Design the square plate that carries a 20 kg centrifugal fan on the partition of an air handling unit, in a bay 550 mm square, with the shaft level and air entering through the plate's middle. Measured from the shaft axis, the host's four M10 bolts stand on a 450 mm square and the four M8 bolts of the fan's bracket on a 353 mm square, their heads and washers reaching 7.3 mm beyond the plate toward the partition; a bellmouth with a 330 mm flange lies on that same side, its curve is 288 mm across where it meets the flange, it may shift 1.5 mm each way, and it is held by six M5 clinch nuts with 6.4 mm shanks on a 312 mm circle, one pair level with the axis. Take the weight as hanging 295 mm in front of the plate, in room air of -20 to 60 °C, and plan for 3,000 a year.

The plate has to hold an overhung fan and leave its middle open for air. I laser cut it from 2 mm galvanised DX51D and fold all four edges toward the partition. The folds stiffen the sheet. They are 15 mm deep overall, which leaves 13 mm behind the plate, so the 7.3 mm bolt heads stay 5.7 mm inside the edge. The same 13 mm gap lies under the four M10 bolts, where the sheet alone would have nothing to bear on: at its usual tightening an M10 bolt of class 8.8 pulls about 25 kN, which would dish the 2 mm sheet. So I send four loose steel spacer sleeves with each plate, 13 mm long, 11 mm in bore and 20 mm outside. One goes on each M10 bolt between plate and partition as the fan is mounted, before the folds close the gap.

The overhang makes 196 N x 0.295 m = 58 N·m, so each of the two upper bracket bolts pulls 58 / (2 x 0.353) = 82 N.

The 292 mm opening leaves 2 mm round the bellmouth's curve, more than its 1.5 mm shift, and a seat 19 mm wide under its flange. An outside of 500 mm puts 25 mm of plate beyond the M10 bolts' centres and leaves 25 mm to each bay wall. Holes are 11 mm for M10, 9 mm for M8 and 6.4 mm for the nuts. The corners are relieved by 1 mm, so that neighbouring folds do not meet.

CAD program (OpenSCAD, mm):

```openscad
// Nozzle plate, drawn lying flat: z is the shaft axis, z = 0 the face toward the fan,
// and the partition lies below. Once mounted, the shaft and x are level.

$fn = 96;

PLATE = 500;
PLATE_T = 2;
PLATE_EDGE = 15;
PLATE_BEND = 2;
PLATE_RELIEF = 1;
MOUNT_PITCH = 450;
MOUNT_HOLE = 11;  // ISO 273 holes for the host's M10 bolts; a loose steel sleeve 13 long goes behind each
PLATE_OPENING = 292;
NOZZLE_PCD = 312;
NOZZLE_SCREWS = 6;
CLINCH_HOLE = 6.4;
FOOT = 176.5;

flat = PLATE / 2 - PLATE_T - PLATE_BEND;
eps = 0.01;

function bend(r, from, to) = [
    for (i = [0 : 24])
        let (a = from + (to - from) * i / 24)
        [flat + r * cos(a), -PLATE_T - PLATE_BEND + r * sin(a)]
];

module edge() {
    rotate([90, 0, 0])
        linear_extrude(2 * (flat - PLATE_RELIEF), center = true)
            polygon(concat(
                [[flat - eps, 0]],
                bend(PLATE_BEND + PLATE_T, 90, 0),
                [[PLATE / 2, -PLATE_EDGE], [PLATE / 2 - PLATE_T, -PLATE_EDGE]],
                bend(PLATE_BEND, 0, 90),
                [[flat - eps, -PLATE_T]]
            ));
}

module sheet() {
    translate([0, 0, -PLATE_T])
        linear_extrude(PLATE_T)
            difference() {
                square(2 * flat, center = true);
                for (x = [-flat, flat], y = [-flat, flat])
                    translate([x, y])
                        square(2 * PLATE_RELIEF, center = true);
            }
}

module hole(d) {
    translate([0, 0, -PLATE_T - eps])
        cylinder(d = d, h = PLATE_T + 2 * eps);
}

module corners(pitch) {
    for (x = [-pitch / 2, pitch / 2], y = [-pitch / 2, pitch / 2])
        translate([x, y, 0])
            children();
}

difference() {
    union() {
        sheet();
        for (a = [0 : 90 : 270])
            rotate(a)
                edge();
    }
    hole(PLATE_OPENING, $fn = 360);
    corners(MOUNT_PITCH)
        hole(MOUNT_HOLE);
    corners(2 * FOOT)
        hole(9);
    for (i = [0 : NOZZLE_SCREWS - 1])
        rotate(i * 360 / NOZZLE_SCREWS)
            translate([NOZZLE_PCD / 2, 0, 0])
                hole(CLINCH_HOLE);
}
```
